- Closes a micro servo's gear chamber, mounts the servo and bears its output shaft.
- Datum: case centre, z from the base. It sits on a 23.4 x 12.2 mm case at z 17.0, level with the customer's panel.
- Panel screws: M2, at x ±14.15.
- Case screws: 1.0 mm, thread-forming, from below at (±10.25, ±4.65), tips at z 19.6.
- Output axis x -5.5: journal 4.8 mm; gear 9.35 mm across, z 22.45 to 26.15. Above it a lug, 120 degrees wide, radius 4.65, reaches z 27.05 and points to -x at mid-travel. Stop it at 95 degrees each way.
- Fixed pin x 0.5: 1.0 mm, top z 27.35, needs steadying; 4.0 mm pinion up to z 26.15.
- Wheels up to 10.0 mm across on both axes below z 22.2.
- Motor pinion x 6.33: 2.4 mm across, up to z 19.0.
- Lips on the case, beyond x ±7.3 and up to z 17.8, locate the cover from inside: 21.2 x 10.0 mm over their outsides, stepped round the case screws at radius 1.6.
- The horn turns above z 28.6.
- Loads: 150 N mm on the stop, 80 N on the journal, 33 N link pull at z 34.4.
- 200,000 yearly; -10 to 50 °C.

The bearing, the pin's upper seat and the stop all have to keep their spacing, so one mould core forms them together. I mould the cover in ABS, parted under the tabs.

A two-lobed tower follows the output gear and the pinion with 0.95 mm walls. Its 1.1 mm roof is the bearing. Past the lead-in it carries 80 / (4.8 x 0.9) = 19 MPa at stall, a load for moments only.

The stop is a block 50 degrees wide that hangs from the roof. With the 120-degree lug it leaves 95 degrees each way. It runs into the pin's seat, so each supports the other. Block and roof together are 2.0 mm thick; a well 0.8 mm deep from above thins them against sinking.

The tabs are 2.4 mm thick. Slots 1.2 mm wide open the 2.2 mm holes to the tips, too narrow for an M2 screw to slide out. The 0.8 mm pilots give the case screws 2.6 mm of thread.

The model, in CadQuery:

```python
"""Top cover."""

import math
import cadquery as cq

LENGTH, WIDTH = 23.4, 12.2
DECK = 17.0
ROOF = 24.0
TOWER = 28.3
COVER_CORNER_R = 0.4
EDGE_R = 0.3
DRAFT = 0.6
WALL = 1.05
ROOF_T = 1.25
TOWER_ROOF_T = 1.1
GEAR_WALL = 0.95  # beside the wheels and in the tower
ROOM = 0.1
TAB_SPAN, TAB_T, TAB_PITCH, TAB_HOLE, TAB_SLOT = 33.0, 2.4, 28.3, 2.2, 1.2  # for M2 screws
TOWER_R, LOBE_R, TOWER_EDGE_R = 5.85, 3.2, 0.5
LABEL_RIM, LABEL_DEPTH = 0.75, 0.2
WELL_X, WELL_D, PIP_D = -1.8, 1.5, 0.7
WELL_H, PIP_H = 0.8, 0.4
SCREW_X = 10.25
SCREW_Y = 4.65
SCREW_PILOT = 0.8
PILOT_DEPTH = 3.2
POST_R = 1.55
SCREWS = [(sx * SCREW_X, sy * SCREW_Y) for sx in (-1, 1) for sy in (-1, 1)]
OUTPUT_X = -5.5
PIN_X = OUTPUT_X + 6.0
LOBES = [(OUTPUT_X, TOWER_R), (PIN_X, LOBE_R)]
WHEEL_GAP, GEAR_1_FACE, GEAR_2_FACE, GEAR_3_FACE, OUTPUT_FACE = 0.3, 0.8, 1.3, 2.2, 3.7
GEAR_1_Z = DECK + 0.25
GEAR_2_Z = GEAR_1_Z + GEAR_1_FACE + WHEEL_GAP
GEAR_3_Z = GEAR_2_Z + GEAR_2_FACE + WHEEL_GAP
OUTPUT_Z = GEAR_3_Z + GEAR_3_FACE + WHEEL_GAP
GEAR_3_H = OUTPUT_Z + OUTPUT_FACE - GEAR_3_Z
PIN_D, PIN_L, PIN_Z, PIN_BOSS_R, PIN_END_ROOM = 1.0, 11.8, 15.55, 1.25, 0.3  # pressed into the deck, steadied by the tower
JOURNAL_PLAY = 0.07
SEAT_PLAY = 0.02
BLEND_R = 0.25
END_PLAY = 0.15
SHAFT_D = 4.8
JOURNAL_BORE = SHAFT_D + JOURNAL_PLAY
STOP_ANGLE = 25
STOP_R = SHAFT_D / 2 + ROOM


def room():
    """The inside of the case at a seam, between its four screw posts."""
    block = cq.Sketch().rect(6, 6).vertices().fillet(POST_R)
    return (
        cq.Sketch()
        .rect(LENGTH - 2 * WALL, WIDTH - 2 * WALL)
        .push([(x + (3 - POST_R) * x / SCREW_X, y + (3 - POST_R) * y / SCREW_Y) for x, y in SCREWS])
        .face(block, mode="s")
    )


def lean(depth):
    return abs(depth) * math.tan(math.radians(DRAFT))


def drafted(outline, z, depth):
    """A prism on the outline at z that narrows over its depth."""
    return cq.Workplane(origin=(0, 0, z)).placeSketch(outline).extrude(depth, taper=DRAFT)


def cylinder(x, z, r, height):
    return cq.Workplane(origin=(x, 0, z)).circle(r).extrude(height)


def cone(x, z, r1, r2, height):
    return cq.Workplane(obj=cq.Solid.makeCone(r1, r2, height, cq.Vector(x, 0, z)))


def is_outer_edge(edge):
    """An edge above the tabs, other than the roots of the shoulders."""
    c = edge.Center()
    root = abs(c.y) < 1 and c.z < ROOF - 1 and abs(c.x) < LENGTH / 2 + 1
    return c.z > DECK + TAB_T - 0.01 and not root


ceiling, tower_ceiling = ROOF - ROOF_T, TOWER - TOWER_ROOF_T
outline = cq.Sketch().rect(TAB_SPAN, WIDTH).vertices().fillet(COVER_CORNER_R)
cover = drafted(outline, DECK, ROOF - DECK)

# Shoulders above the two tabs
shoulder = (
    cq.Workplane("XZ")
    .polyline([
        (LENGTH / 2, DECK + TAB_T),
        (TAB_SPAN, DECK + TAB_T),
        (TAB_SPAN, ROOF),
        (LENGTH / 2 - lean(ROOF - DECK - TAB_T), ROOF),
    ])
    .close()
    .extrude(WIDTH, both=True)
    .edges("|Y").edges("<Z").edges("<X")
    .fillet(EDGE_R)
)
cover = cover.cut(shoulder).cut(shoulder.mirror("YZ"))
cover = cover.edges().filter(is_outer_edge).fillet(EDGE_R)

# Label recess in the roof
cover = cover.cut(
    cq.Workplane(origin=(OUTPUT_X, 0, ROOF - LABEL_DEPTH)).box(
        LENGTH / 2 - LABEL_RIM - OUTPUT_X, WIDTH - 2 * LABEL_RIM, LABEL_DEPTH, centered=(False, True, False)
    )
)

# Gear tower
for x, r in LOBES:
    drum = cone(x, ceiling, r, r - lean(TOWER - ceiling), TOWER - ceiling)
    cover = cover.union(drum.faces(">Z").edges().fillet(TOWER_EDGE_R))

# Gear chamber, relieved round the wheels
cover = cover.cut(drafted(room(), DECK, ceiling - DECK).faces(">Z").edges().fillet(BLEND_R))
relief = WIDTH / 2 - GEAR_WALL
for x, r in LOBES:
    cover = cover.cut(cone(x, DECK, relief, relief - lean(OUTPUT_Z - DECK), OUTPUT_Z - DECK))
    cover = cover.cut(
        cone(x, OUTPUT_Z, r - GEAR_WALL, r - GEAR_WALL - lean(tower_ceiling - OUTPUT_Z), tower_ceiling - OUTPUT_Z)
    )

# Stop block, in one with the upper seat of the gear pin
seat = GEAR_3_Z + GEAR_3_H + END_PLAY
rim_r = TOWER_R - GEAR_WALL / 2
rim_x = rim_r * math.cos(math.radians(STOP_ANGLE))
rim_y = rim_r * math.sin(math.radians(STOP_ANGLE))
stop = (
    cq.Workplane(origin=(OUTPUT_X, 0, seat))
    .moveTo(0, 0)
    .lineTo(rim_x, -rim_y)
    .threePointArc((rim_r, 0), (rim_x, rim_y))
    .close()
    .extrude(tower_ceiling - seat)
    .cut(cylinder(OUTPUT_X, seat, STOP_R, tower_ceiling - seat))
    .union(cylinder(PIN_X, seat, PIN_BOSS_R, tower_ceiling - seat))
)
cover = (
    cover.union(stop)
    .cut(cylinder(PIN_X, seat, (PIN_D + SEAT_PLAY) / 2, PIN_Z + PIN_L + PIN_END_ROOM - seat))
    .cut(cone(PIN_X, seat, PIN_D / 2 + 2 * ROOM, PIN_D / 2, 2 * ROOM))
)

# Output bearing
cover = cover.cut(cylinder(OUTPUT_X, tower_ceiling, JOURNAL_BORE / 2, TOWER_ROOF_T)).cut(
    cone(OUTPUT_X, tower_ceiling, JOURNAL_BORE / 2 + ROOM, JOURNAL_BORE / 2, 2 * ROOM)
)

# Well that cores the stop block, with a pip on its floor
cover = cover.cut(cylinder(WELL_X, TOWER - WELL_H, WELL_D / 2, WELL_H)).union(
    cone(WELL_X, TOWER - WELL_H, PIP_D / 2, PIP_D / 4, PIP_H)
)

# Mounting holes, slotted out to the tips
deck = cq.Workplane(origin=(0, 0, DECK))
cover = cover.cut(deck.rarray(TAB_PITCH, 1, 2, 1).circle(TAB_HOLE / 2).extrude(TAB_T)).cut(
    deck.rarray(TAB_SPAN, 1, 2, 1).rect(TAB_SPAN - TAB_PITCH, TAB_SLOT).extrude(TAB_T)
)

# Pilots of the case screws
cover = cover.cut(deck.pushPoints(SCREWS).circle(SCREW_PILOT / 2).extrude(PILOT_DEPTH))

result = cover
```
